The last gear before a micro servo's output, and the one with the highest tooth stress. It turns on a fixed 1 mm steel pin at up to 339 rpm. Zero height is its underside, which rests on the gear below.

- Driven at 3.57:1 by an acetal pinion: 7 teeth, module 0.35, shift 0.68, tip 3.48 mm, up to 1.9 mm high
- Drives the acetal output wheel at 3:1: 21 teeth, module 0.4, no shift, tip 9.02 mm, from 2.0 to 6.1 mm high
- Both on one axis, 5.7 mm away
- A fixed boss overhead at 6.25 mm
- Stall torque 0.059 N m; tooth forces 14.4 N in and 40.5 N out
- Grease must stay near the teeth
- 500,000 needed yearly

Strength decides the material. With one tooth carrying the stall, the 25-tooth wheel's root sees 6 x 13 N x 0.46 mm / (1.85 x 0.53² mm³), about 69 MPa. That is over acetal's 65 and far over PA6's 45. Glass-filled PA6 bears about 100, and it still gives a nylon face against both acetal neighbours.

The wheel's 1.85 mm face stops 0.15 mm below the output wheel. The 7-tooth pinion, at module 0.4, runs up along the output wheel's full 4.1 mm face. Its root sees about 50 MPa, and 0.57 mm of wall remains round the 1.05 mm bore.

At 6.1 mm high, the gear keeps 0.15 mm of end float under the boss. A ring-shaped groove, 0.55 mm deep in the wheel's top, holds grease.

It is injection moulded in one shot through three gates, which sit in 0.25 mm wells under the wheel.

The part in build123d (millimetres):

```python
"""Third gear."""

from functools import cache
from math import acos, cos, pi, radians, sin, tan
from build123d import *

RUN = 0.05
END_PLAY = 0.15
BORE_CHAMFER = 0.1
TURRET_H = 10.8
ROOF_T = 1.1
ROOF_Z = TURRET_H - ROOF_T
STOP_H = 1.25
STOP_Z = ROOF_Z - STOP_H
PIN_D = 1
WHEEL_3 = (0.35, 25, -0.4, 9.26, 8.22)
PINION_3 = (0.4, 7, 0.27, 3.82, 2.63)
PRESSURE_ANGLE, BACKLASH = 20, 0.02  # the play of the bores adds 0.04 to the backlash
FACE_1 = 0.7
FACE_2 = 0.95
FACE_3 = 1.85
WHEEL_GAP = 0.2
GEAR_1_Z = END_PLAY
GEAR_2_Z = GEAR_1_Z + FACE_1 + WHEEL_GAP
GEAR_3_Z = GEAR_2_Z + FACE_2 + WHEEL_GAP
WEB_T, HUB_R, RIM_R, WEB_SLOPE = 1.3, 2.5, 3.1, 30
GATES, GATE_R, WELL_D, WELL_H = 3, 2.1, 1.2, 0.25  # the gates' stubs stay in wells under each wheel
UP = (Align.CENTER, Align.CENTER, Align.MIN)


def level(z):
    return Plane.XY.offset(z)


def polar(r, angle):
    return r * cos(angle), r * sin(angle)


def tooth_outline(gear, z=0):
    """Involute teeth, radial below the base circle, with one tangent arc for each root; the first tooth points along +x."""
    module, teeth, shift, tip_d, foot_d = gear
    alpha, pitch_r, tip_r, foot_r = radians(PRESSURE_ANGLE), module * teeth / 2, tip_d / 2, foot_d / 2
    base_r = pitch_r * cos(alpha)
    thick = module * (pi / 2 + 2 * shift * tan(alpha)) - BACKLASH / 2
    radii = [foot_r + (tip_r - foot_r) * (k / 6) ** 1.5 for k in range(7)]
    rolls = [acos(min(base_r / r, 1)) for r in radii]
    flank = [(r, thick / (2 * pitch_r) + tan(alpha) - alpha - tan(a) + a) for r, a in zip(radii, rolls)]
    step, foot, tip = 2 * pi / teeth, flank[0][1], flank[-1][1]
    gap = step / 2 - foot
    root_r = foot_r * (cos(gap) - sin(gap) * tan((pi / 2 - gap - rolls[0]) / 2))
    with BuildSketch(level(z)) as outline:
        with BuildLine():
            for at in (k * step for k in range(teeth)):
                Spline([polar(r, at - half) for r, half in flank])
                Line(polar(tip_r, at - tip), polar(tip_r, at + tip))
                Spline([polar(r, at + half) for r, half in flank[::-1]])
                ThreePointArc(polar(foot_r, at + foot), polar(root_r, at + step / 2), polar(foot_r, at + step - foot))
        make_face()
    return outline.sketch


def lead_in(d, size=BORE_CHAMFER):
    """The chamfer at the mouth of a bore that rises from z = 0."""
    with BuildPart() as cone:
        Cone(d / 2 + size, d / 2 - size, 2 * size, align=UP)
    return cone.part


def gate_wells():
    with BuildSketch() as wells:
        with PolarLocations(GATE_R, GATES):
            Circle(WELL_D / 2)
    return wells.sketch


def compound_gear(wheel, face, pinion, height, shaft_d):
    """A wheel with a pinion standing on it, loose on its shaft."""
    with BuildPart() as gear:
        extrude(tooth_outline(wheel), face)
        extrude(tooth_outline(pinion, face), height - face)
        Cylinder((shaft_d + RUN) / 2, height, align=UP, mode=Mode.SUBTRACT)
        add(lead_in(shaft_d + RUN), mode=Mode.SUBTRACT)
        extrude(gate_wells(), WELL_H, mode=Mode.SUBTRACT)
    return gear.part


@cache
def make_gear_3():
    with BuildPart() as gear:
        add(compound_gear(WHEEL_3, FACE_3, PINION_3, STOP_Z - END_PLAY - GEAR_3_Z, PIN_D))
        with BuildSketch(level(WEB_T)):  # the sunk web keeps grease
            Circle(RIM_R)
            Circle(HUB_R, mode=Mode.SUBTRACT)
        extrude(amount=FACE_3 - WEB_T, taper=-WEB_SLOPE, mode=Mode.SUBTRACT)
    return gear.part


result = make_gear_3()
```
